We need the inner tube for the left and right arms of a six-rotor drone, 400 a year. Radii are in mm from the aircraft's centre.

Two clamp rings with 40 mm bores hold it at 55 to 63 and 100 to 108. A 4 mm key from below, at 59, stops it turning. Farther out it is bonded into a joint sleeve with a 40.2 mm bore, from 438 to that sleeve's floor at 483. Two flanges of 1 mm each lie between floor and tube. M4 screws pass through sleeve and tube at 446, four at right angles, with one more from below at 455. All five thread into a ring that is bonded 39 mm deep into the tube's end.

The rotor lifts with up to 216 N at 845. Count on no help from other supports. Three motor leads lie inside in a loose twist that needs a 31 mm bore. Rain and farm chemicals reach the outside.

This tube is a cantilever. It bends most at the edge of the outer clamp ring: 216 N x (845 - 108) mm = 159 N m.

I take stock tube of aluminium 7075-T6, 40 by 1.5 mm. Its section modulus is 1,683 mm³, so the stress is 95 MPa, far below yield. If the whole arm had this section, its tip would rise about 12 mm. The 37 mm bore leaves the leads free.

The tube runs from 53 to 481 mm, so it is 428 mm long. It starts 2 mm before the inner ring and stops 2 mm short of the sleeve's floor, for the two flanges.

No hole lies where the tube bends most. The key's hole, 4.1 mm, is 6 mm from the inner end, where the moment has almost gone. The 4.5 mm screw holes lie inside the bonded sleeve. Sawing, one drilling jig and deburring, which spares the leads, are all it needs, then paint. The last 43 mm at the sleeve's end are masked inside and out, since epoxy must grip bare metal. The key's hole is plugged too: it has only 0.05 mm of play all round, which paint would fill.

CAD program (OpenSCAD, mm):

```openscad
// Side tube. X runs outward from its inner end, which lies 53 mm from the aircraft's centre; Z points up.

$fn = 96;

FACE_R = 503;  // where the two halves of a fold joint meet
CLEAR_4 = 4.5;
TUBE_D = 40;  // fits the bores of the clamp rings
TUBE_WALL = 1.5;
SIDE_ROOT_R = 53;
INNER_FLOOR = -20;
GUIDE_FLANGE = 1;
INNER_SCREW_X = -57;
NUT_RING_FLANGE = 1;
FOLD_STOP_SCREW_X = -48;
ROOT_FIRST = 6;
DOWEL_D = 4;
DOWEL_SLIP = 0.05;
INNER_TUBE_TO = FACE_R + INNER_FLOOR - GUIDE_FLANGE - NUT_RING_FLANGE;

length = INNER_TUBE_TO - SIDE_ROOT_R;
eps = 0.1;

// A hole from the outside towards the x axis; at angle 0 it lies beneath the tube.
module bore(x, outside, d, depth, angle = 0) {
    translate([x, 0, 0])
        rotate([angle, 0, 0])
            translate([0, 0, -outside / 2 - eps])
                cylinder(d = d, h = depth + eps);
}

// Four holes round the x axis.
module radial(x, outside, d, depth) {
    for (angle = [0, 90, 180, 270])
        bore(x, outside, d, depth, angle);
}

// Four round the tube at x, and one more beneath it for the fold stop.
module inner_screw_holes(x, outside, d, depth) {
    radial(x, outside, d, depth);
    bore(x + FOLD_STOP_SCREW_X - INNER_SCREW_X, outside, d, depth);
}

// The key's hole lies at the root end, where the tube no longer bends.
module inner_tube_holes(root) {
    bore(ROOT_FIRST, TUBE_D, DOWEL_D + 2 * DOWEL_SLIP, 4);
    inner_screw_holes(FACE_R + INNER_SCREW_X - root, TUBE_D, CLEAR_4, 4);
}

difference() {
    rotate([90, 0, 90])
        linear_extrude(length)
            difference() {
                circle(d = TUBE_D);
                circle(d = TUBE_D - 2 * TUBE_WALL);
            }
    inner_tube_holes(SIDE_ROOT_R);
}
```
